A servo motor drives the ram screw of an EDM machine by toothed belt. Design the bracket that holds this motor upright over its pulley, shaft down. Take the shaft's axis on the head's top face as datum, with y toward the screw.

- **Head:** flat at z 0, with four M8 threads at x ±62, y ±19.
- **Motor:** flange 60 square, seated at z 70; spigot 50 mm; four M5 screws from above on a 70 mm circle. It weighs 1.6 kg.
- **Pulley:** 37 mm across, from z 36 to 64, with a 26 mm hub above z 56.
- **Belt:** 15 mm wide, centred on z 46, running to the screw at y 111.4. Its tension is set by shifting the motor ±3 mm along y.
- **Hood:** its inside lies at x ±118 and 71 mm in front of the shaft.

Peak torque is 3.8 N m on a pitch radius of 15.9 mm, which pulls 239 N. The place is dry. Quantity: 120 a year.

The pulley hangs below the motor, and the belt must leave it toward the screw. That calls for a portal: a top plate on two legs, open at front and back. At 120 a year I mill it from a block of 6061-T6, which needs no tooling.

- **Legs:** 10 mm thick and 76 mm apart, so the 37 mm pulley and the belt run clear. Their 66 mm width lies along the belt's pull. At their root the stress is 239 x 34 / (2 x 10 x 66² / 6) = 0.6 MPa, so stiffness is ample.
- **Top:** 8 mm thick, bored 50 mm for the motor's spigot. The M5 threads are cut in it, since the screws come from above.
- **Feet:** 12 mm thick and turned outward to x ±72, where a key reaches the M8 screws beside the motor.
- **Slots:** 9 x 15 mm along the belt, which gives the ±3 mm for tensioning.

The part in OpenSCAD (millimetres):

```openscad
// Motor bridge.

$fn = 96;

eps = 0.01;

CLEAR_M8 = 9;  // ISO 273, medium

BRIDGE_H = 70;
BRIDGE_T = 8;
BRIDGE_INSIDE = 38;
BRIDGE_OUTSIDE = 48;
BRIDGE_TOE = 72;
BRIDGE_FOOT = 12;
BRIDGE_R = 5;
BRIDGE_WIDTH = 66;
BRIDGE_SCREWS = [for (x = [-62, 62], y = [-19, 19]) [x, y]];
SLOT_LENGTH = 15;
MOTOR_BOLTS = 70;
MOTOR_BOLT_D = 5;
MOTOR_PILOT = 50;

// A whole outline from its right half.
function mirrored(half) = concat(
    half,
    [for (i = [len(half) - 1 : -1 : 0]) [-half[i][0], half[i][1]]]
);

module bridge_profile() {
    // Round the inner corners only
    offset(r = -BRIDGE_R) offset(delta = BRIDGE_R)
        polygon(mirrored([
            [BRIDGE_INSIDE, BRIDGE_H - BRIDGE_T],
            [BRIDGE_INSIDE, 0],
            [BRIDGE_TOE, 0],
            [BRIDGE_TOE, BRIDGE_FOOT],
            [BRIDGE_OUTSIDE, BRIDGE_FOOT],
            [BRIDGE_OUTSIDE, BRIDGE_H]
        ]));
}

// A slot along y, by its overall length.
module slot(length, d) {
    hull()
        for (y = [-1, 1] * (length - d) / 2)
            translate([0, y]) circle(d = d);
}

module bridge() {
    difference() {
        rotate([90, 0, 0])
            linear_extrude(height = BRIDGE_WIDTH, center = true)
                bridge_profile();

        cylinder(d = MOTOR_PILOT, h = BRIDGE_H + eps);

        for (angle = [45 : 90 : 315])
            rotate([0, 0, angle])
                translate([MOTOR_BOLTS / 2, 0, BRIDGE_H - BRIDGE_T - eps])
                    cylinder(d = MOTOR_BOLT_D, h = BRIDGE_T + 2 * eps);

        // slots to tension the belt
        for (p = BRIDGE_SCREWS)
            translate([p[0], p[1], -eps])
                linear_extrude(height = BRIDGE_FOOT + 2 * eps)
                    slot(SLOT_LENGTH, CLEAR_M8);
    }
}

bridge();
```
